Every leg strut of a walking robot hangs from a universal joint, and this piece is the joint's lower half. The pin's axis lies 46 mm above the strut's mounting face, which has a 25 mm pilot bore, 4 mm deep, and four M6 threads: 44 mm apart along the pin, 70 mm across. The joint's cross is 37.8 mm wide with its washers. Its 18 mm pin, 60 mm long, turns in two closed needle bearings, 24 mm outside and 12 mm long, which need a press fit. The upper half's ears are 34 mm wide. They reach 32 mm to each side of the pin and 17 mm below it, and lean 40° either way. About their own pin, which is square to this one, they also swing 35° one way and 50° the other. The strut pushes or pulls with up to 7 kN. With 18 to a robot, 36 are needed a year.

Two ears on a base, milled from one block in four set-ups, keep both bearing seats in line. I choose 7075-T6 because the metal round the seats is thin.

The ears are 13 mm thick, enough for the 12 mm bearings, and stand 38 mm apart, which leaves the cross 0.2 mm. They have a 17 mm radius round a 23.97 mm seat, so 5 mm remain beside the bearing. At 3.5 kN an ear, 2 × 5 × 13 = 130 mm² carries 27 MPa.

The base lies 37 mm below the pin. The upper half's farthest corner is √(32² + 17²) = 36.2 mm from the axis, so it passes at any lean. That leaves 9 mm for the base, which is 82 × 64 mm with four 6.6 mm holes and a 24.7 mm pilot. Fillets of 16 mm lead the ears into it.

Below the bearings the ears narrow to a neck 19 mm wide, so that the joint has its full lean and its full swing at once. The upper half's ears are 17 mm to a side and begin 19 mm out. If mine were as wide down to the base, the two would collide once both angles pass arccos(17 / 19) = 26.5°. At 50° of swing an upper ear's edge, where it meets mine, dips (17 − 19 × cos 50°) / sin 50° = 6.25 mm below the pin. At 40° of lean it then comes within 19 × cos 40° − 6.25 × sin 40° = 10.5 mm of my ear's middle, and the neck's 9.5 mm leave it 1 mm. The neck's 19 × 13 = 247 mm² carry 14 MPa, less than the metal beside the bearing.

The part in CadQuery (millimetres):

```python
"""Yoke, drawn upside down: the pin's axis is y, through the origin, and the base lies above it."""

import cadquery as cq

CLEAR = {3: 3.4, 4: 4.5, 5: 5.5, 6: 6.6, 8: 9, 16: 17}
LEAD_IN = 0.5
EAR_GAP, EAR_T, EAR_R, EAR_ROOT = 38, 13, 17, 16
EAR_NECK, NECK_FILLET = 9.5, 6  # half an ear's width below its seat: the upper half's ears pass there at full lean and swing
FORK_W = EAR_GAP + 2 * EAR_T
YOKE = dict(rise=37, base=9, length=82, holes=(70, 44), pin=18, cup=24, washer=30)  # on the strut; needle cups BK1812
PILOT_D, PILOT_H, PILOT_PLAY = 25, 3, 0.3  # locates the yoke on the strut
CUP_TIGHT = 0.03


def neck_corners(z):
    """Selects the edges where both flanks of the neck end at height z."""
    return cq.selectors.BoxSelector((-EAR_NECK - 0.5, -1, z - 0.5), (EAR_NECK + 0.5, 1, z + 0.5))


def both_sides(half):
    """An outline and its mirror image about x = 0."""
    return [*half, *[(-x, y) for x, y in half[::-1]]]


size = YOKE
hole = CLEAR[6]

rise, top, half = size["rise"], size["rise"] + size["base"], size["length"] / 2
shoulder = (EAR_R**2 - EAR_NECK**2) ** 0.5  # where an ear's round head meets its neck
cup = size["cup"] - CUP_TIGHT
side = cq.Workplane("XZ", origin=(0, FORK_W / 2, 0))

part = (
    side.polyline(both_sides([(EAR_NECK, 0), (EAR_NECK, rise), (half, rise), (half, top)]))
    .close()
    .extrude(FORK_W)
    .edges("|Y")
    .edges(neck_corners(rise))
    .fillet(EAR_ROOT)
    .union(side.circle(EAR_R).extrude(FORK_W))
    .edges("|Y")
    .edges(neck_corners(shoulder))
    .fillet(NECK_FILLET)
)

gap = cq.Workplane("XY", origin=(0, 0, -rise)).box(2 * half, EAR_GAP, 2 * rise, centered=(True, True, False))
part = part.cut(gap)

# the cups' seats, each with a lead-in
part = (
    part.cut(side.circle(cup / 2).extrude(FORK_W))
    .faces("<Y or >Y")
    .edges("%CIRCLE")
    .filter(lambda e: abs(e.radius() - cup / 2) < 0.01)
    .chamfer(LEAD_IN)
)

result = (
    part.copyWorkplane(cq.Workplane("XY", origin=(0, 0, top)))
    .circle((PILOT_D - PILOT_PLAY) / 2)
    .extrude(PILOT_H)
    .rarray(*size["holes"], 2, 2)
    .hole(hole, size["base"])
)
```
